On one side of a robot's shoulder, the cables leave the casting, climb along its flank and enter the upper arm through the hollow joint. This part covers them. Datum: the joint's axis and the casting's flat side face.

- The face is round at the top, with a radius of 61 mm about the axis. It widens toward a foot 151 mm below, which reaches from 117 behind the axis to 18 in front. Its front edge is hollow.
- The cable bundle, 18 x 13 mm, stands up to 20 mm off the face.
- A 2 mm foam gasket lies on the face's rim and seals when squeezed by 30 per cent.
- The cover may stand out by 40 mm at most.
- It is removed whenever a cable is changed.
- Dry hall; painted surroundings.
- 12 a year.

The brief asks for a closed, curved shell of which only twelve a year are made, so a mould would never pay. I have it sintered from nylon powder, with 2.5 mm walls, and painted.

The rim follows the edge of the face. The sides lean inward, and the crowned top stands up to 32 mm off the face, which leaves the bundle several millimetres of air.

Seven M3 screws round the rim press on the gasket. Nylon would bend if they were simply tightened on foam, so at each screw a collar 1.4 mm high stands on the casting. It stops the cover when the 2 mm foam is squeezed to 1.4. The heads sit in deep wells on a floor of 3.2 mm, so short screws of 10 mm do. The lower front corner is hollowed, and there are two shallow dishes on the outside.

The part in CadQuery (millimetres):

```python
"""Shoulder cable cover. x is forward and z up; the joint's axis runs along y at x = 45, z = 162.
The cover is built on the +y side and mirrored at the end: the casting's face is then at y = -78, and the cover stands out toward -y."""

import math
import cadquery as cq

CLEAR = {2: 2.4, 3: 3.4, 4: 4.5, 5: 5.5, 6: 6.6, 8: 9, 10: 11}
SINK = {3: 6.5, 4: 8, 5: 10, 6: 11, 8: 15}  # counterbores
J2_OUT = 45
J2_UP = 162
J2_FACE = 78
COVER_WALL = 2.5
COVER_LEAN = 0.3
COVER_FLOOR = 3.2
GASKET = 1.4
COVER_STOP = 5.4
RIM_R = 110
SHOULDER_COVER = [(-65, 18.5, 7), (55.5, 18.5, 7), (103, 75, -40.5), (J2_OUT, J2_UP, 60.5), (110, 25, 181.5)]
SHOULDER_SCOOP = (66, 28, 86, 110)  # x, z and y of the deepest point, and radius, of the hollow in the cover's front corner
SHOULDER_CROWN = [(5, RIM_R, 0, 110), (40, 109.5, 0, 120), (90, 107, 5, 180), (160, 102.5, 30, 420), (235, 98, 40, 620)]  # station, height, middle, radius
SHOULDER_SCREWS = [(J2_OUT + 56.5 * math.cos(math.radians(a)), J2_UP + 56.5 * math.sin(math.radians(a))) for a in (132, 50, -20)] + [(56.5, 68), (56.5, 18), (-66, 32), (-42, 116)]
SHOULDER_DOTS = [(-12, 82), (10, 82)]
DOT = 9


def across(y):
    """The workplane at y, in which an outline is given as x, z."""
    return cq.Workplane("XZ", origin=(0, y, 0))


def outline(circles, y, inset=0.0):
    """The wire of the tangents round the circles, drawn in by inset."""
    normals = [math.degrees(math.atan2(b[1] - a[1], b[0] - a[0]) - math.acos((a[2] - b[2]) / math.dist(a[:2], b[:2]))) for a, b in zip(circles, [*circles[1:], circles[0]])]

    def on(circle, angle):
        x, z, r = circle
        return x + (r - inset) * math.cos(math.radians(angle)), z + (r - inset) * math.sin(math.radians(angle))

    wire = across(y)
    for k, circle in enumerate(circles):
        start, end = normals[k - 1], normals[k]
        sweep = (end - start) % 360 if circle[2] > 0 else -((start - end) % 360)
        wire = wire.lineTo(*on(circle, start)) if k else wire.moveTo(*on(circle, start))
        wire = wire.threePointArc(on(circle, start + sweep / 2), on(circle, end))
    return wire.close().val()


def crown(rows, inset=0.0):
    """A crowned body through circles, each given by its station along z, its height in y, its middle and its radius."""
    wires = [
        cq.Workplane(cq.Plane((middle, height - r, station), (0, -1, 0), (0, 0, 1))).circle(r - inset).val()
        for station, height, middle, r in rows
    ]
    return cq.Workplane(obj=cq.Solid.makeLoft(wires, False))


def pad(circles, rows, y0, inset=0.0):
    """An outline that rises from y0, leaning in, to a crown."""
    top = max(row[1] for row in rows) + 1
    lean = COVER_LEAN * (top - y0)
    leaning = [(x, z, max(r, 0.1 + lean + COVER_WALL) if r > 0 else r) for x, z, r in circles]
    body = cq.Solid.makeLoft([outline(circles, y0, inset), outline(leaning, top, inset + lean)], True)
    return cq.Workplane(obj=body).intersect(crown(rows, inset))


def at_screws(diameter, y, length):
    """A cylinder at each screw, from y outward."""
    return across(y).pushPoints(SHOULDER_SCREWS).circle(diameter / 2).extrude(-length)


seat = J2_FACE + GASKET
x, z, y, r = SHOULDER_SCOOP
scoop_centre = (x, y + r, z)
outer = pad(SHOULDER_COVER, SHOULDER_CROWN, seat).cut(cq.Workplane(origin=scoop_centre).sphere(r))
room = pad(SHOULDER_COVER, SHOULDER_CROWN, seat - 0.5, COVER_WALL).cut(cq.Workplane(origin=scoop_centre).sphere(r + COVER_WALL))

cover = (
    outer.cut(room.cut(at_screws(9, J2_FACE - 1, 40)))  # leaves a boss at each screw
    .union(at_screws(COVER_STOP, J2_FACE, GASKET + 1))
    .cut(at_screws(CLEAR[3], J2_FACE, 40))
    .cut(at_screws(SINK[3], seat + COVER_FLOOR, 40 - COVER_FLOOR))
)

# shallow dishes
for x, z in SHOULDER_DOTS:
    line = cq.Edge.makeLine(cq.Vector(x, J2_FACE - 10, z), cq.Vector(x, RIM_R + 20, z))
    height = max(v.Y for v in line.intersect(outer.val()).Vertices())
    dish = (
        cq.Workplane("XY", origin=(x, height - 1.3, z))
        .polyline([(0, 0), (0.3 * DOT, 0), (DOT / 2, 1.3), (DOT / 2 + 0.5, 3), (0, 3)])
        .close()
        .revolve(360, (0, 0), (0, 1))
    )
    cover = cover.cut(dish)

result = cover.mirror("XZ")
```
